Wanted: the mount that holds a servo motor in a robot's upper arm and lets its belt be tightened. We build 20 robots a year. Coordinates are in mm from the motor axis, x across the arm and y along it.

- Motor: 60 mm square flange, 50 mm pilot, four M4 threads on a 70 mm circle at 45°. It hangs inboard in a 68 mm square opening.
- Arm: three machined pads in one plane, with M5 threads at (−53.2, 0), (−45.2, 47.0) and (16.8, 54.0).
- Belt: runs toward a pulley at (−41.2, 139.0), with its middle 26 mm outboard of the pads. Allow about 200 N of total pull.
- Adjustment: at least 1 mm each way along the belt.
- Surroundings: dry, under a cover.

All three pads lie in one plane, so a flat plate is enough. It is laser-cut from 3 mm DC01 steel, tumbled and zinc-plated, and needs no bend or machining.

The outline runs round the three fixing points and the motor's corner screws. A 50.3 mm hole takes the pilot. The three fixing slots are 5.5 mm wide and point along the belt. They give 1.5 mm of travel each way, well inside the 4 mm that the arm's opening leaves round the motor. The fitter pulls the motor back until the belt is tight, then locks the M5 screws.

The belt tilts the plate with 200 N × 26 mm = 5.2 Nm. Between the fixings and the motor at least 80 mm of plate width resists this. Its section modulus is 80 × 3²/6 = 120 mm³, which gives about 43 MPa. Nearer the pilot hole the plate is narrow, but the motor's own flange is screwed behind it.

CAD program (OpenSCAD, mm):

```openscad
// Elbow motor plate. The origin is on the arm's shoulder axis, which puts the motor axis at (41.2, 296.0); z = 0 lies on the pads, and +z points outboard.

$fn = 96;

function polar(radius, angle, centre = [0, 0]) = centre + radius * [cos(angle), sin(angle)];

function circle_of(count, pcd, first = 0, centre = [0, 0]) =
    [for (k = [0 : count - 1]) polar(pcd / 2, first + 360 * k / count, centre)];

UPPER_LENGTH = 435;
PLATE = 3;  // motor plates
J3_ANGLE = -73.5;
J3_MOTOR_AT = polar(145, J3_ANGLE, [0, UPPER_LENGTH]);
J3_PLATE_SCREWS = [[-12, 296], [-4, 343], [58, 350]];
SERVO_PILOT = 50;
SERVO_SCREWS = circle_of(4, 70, 45, J3_MOTOR_AT);
CLEAR_M4 = 4.5;
CLEAR_M5 = 5.5;

module rounds(points, d) {
    for (p = points) translate(p) circle(d = d);
}

module motor_holes() {
    translate(J3_MOTOR_AT) circle(d = SERVO_PILOT + 0.3);
    rounds(SERVO_SCREWS, CLEAR_M4);
}

module slots(points, d, length, angle) {
    for (p = points)
        hull() rounds([for (s = [-1, 1]) polar(s * length / 2, angle, p)], d);
}

module elbow_motor_plate() {
    linear_extrude(PLATE)
        difference() {
            hull() {
                rounds(J3_PLATE_SCREWS, 18);
                // lugs
                rounds([SERVO_SCREWS[2], SERVO_SCREWS[3], SERVO_SCREWS[0]], 9);
            }
            motor_holes();
            slots(J3_PLATE_SCREWS, CLEAR_M5, 3, J3_ANGLE);
        }
}

elbow_motor_plate();
```
